- Carries a gym machine's seat and sets its height. Heights are from the floor.
- A fixed guide, 35.9 mm square inside, holds it at 96 to 146 mm and at 259 to 309 mm.
- The seat plate sits on its top end. The plate's underside must lock at six heights, 321 to 421 mm in steps of 20.
- The lock is a 10 mm pin from the right, 289 mm up, reaching to 12 mm from the slider's axis.
- An M10 stop screw enters from the front, 196 mm up. Resting on it, the seat must stand exactly at its lowest setting. It must not lift out.
- Load: 1560 N down, held by the pin.
- Sweat and cleaners; 300 a year.

The slider is 34.925 mm square tube with 3 mm wall, which leaves 1 mm of play in the guide. At 304 mm long, its lower end is 117 mm up at the highest setting, still 29 mm inside the lower part of the guide, and 17 mm clear of the floor at the lowest.

Six 11 mm holes in the right wall, 20 mm apart, take the pin. 1560 N on 10 × 3 mm of wall is 52 MPa, easy for S355.

An 11 mm slot in the front wall runs from 72.5 to 184 mm above the lower end. Its upper end lands on the screw exactly at the lowest setting, so the pin springs home. Its lower end lets the slider pass the highest setting by 1.5 mm.

The tube is sawn, drilled and slotted, then chromed with the seat plate welded on, because paint would rub off in the guide.

The part in CadQuery (millimetres):

```python
"""Seat slider. z = 0 is its lower end, 17 to 117 mm above the floor; -x is the front, +y the right."""

import cadquery as cq

CORNER = 4
WALL = 3
SLIDER = (34.925, 34.925, WALL, CORNER)
PIN_DOWN = 20  # from the top of a guide
SOCKET_Z, SOCKET_LENGTH, SOCKET_STOP = 96, 213, 100
SOCKET_PIN = SOCKET_LENGTH - PIN_DOWN
STEP = 20
SEAT_STEPS = range(-4, 2)
INDEX_HOLE = 11
SLOT_WIDTH, OVERRUN = 11, 1.5  # a slider rests on its M10 stop screw at the lowest setting, and passes the highest a little
SEAT_Z, SEAT_SLIDER = 401, 304

SEAT_FOOT = SEAT_Z - SEAT_SLIDER


def tube(section, length):
    """Box tube along z from 0."""
    depth, width, wall, corner = section
    bore = (
        cq.Workplane("XY")
        .rect(depth - 2 * wall, width - 2 * wall)
        .extrude(length)
        .edges("|Z")
        .fillet(corner - wall)
    )
    return cq.Workplane("XY").rect(depth, width).extrude(length).edges("|Z").fillet(corner).cut(bore)


def travel_of(steps):
    return [STEP * steps[0], STEP * steps[-1] + OVERRUN]


def slot_ends(stop, steps):
    """The centres of a slider's stop slot, whose ends meet the M10 stop screw."""
    down, up = travel_of(steps)
    return stop - up + (SLOT_WIDTH - 10) / 2, stop - down - (SLOT_WIDTH - 10) / 2


SEAT_SLOT = slot_ends(SOCKET_Z + SOCKET_STOP - SEAT_FOOT, SEAT_STEPS)
length = SEAT_SLIDER
pin = SOCKET_Z + SOCKET_PIN - SEAT_FOOT
steps = SEAT_STEPS
slot = SEAT_SLOT

half, (low, high) = SLIDER[0] / 2, slot

# index holes in the +Y wall
index_holes = (
    cq.Workplane("XZ")
    .pushPoints([(0, pin - STEP * k) for k in steps])
    .circle(INDEX_HOLE / 2)
    .extrude(-half)
)

# stop slot in the -X wall
stop_slot = (
    cq.Workplane("YZ")
    .center(0, (low + high) / 2)
    .slot2D(high - low + SLOT_WIDTH, SLOT_WIDTH, 90)
    .extrude(-half)
)

result = tube(SLIDER, length).cut(index_holes).cut(stop_slot)
```
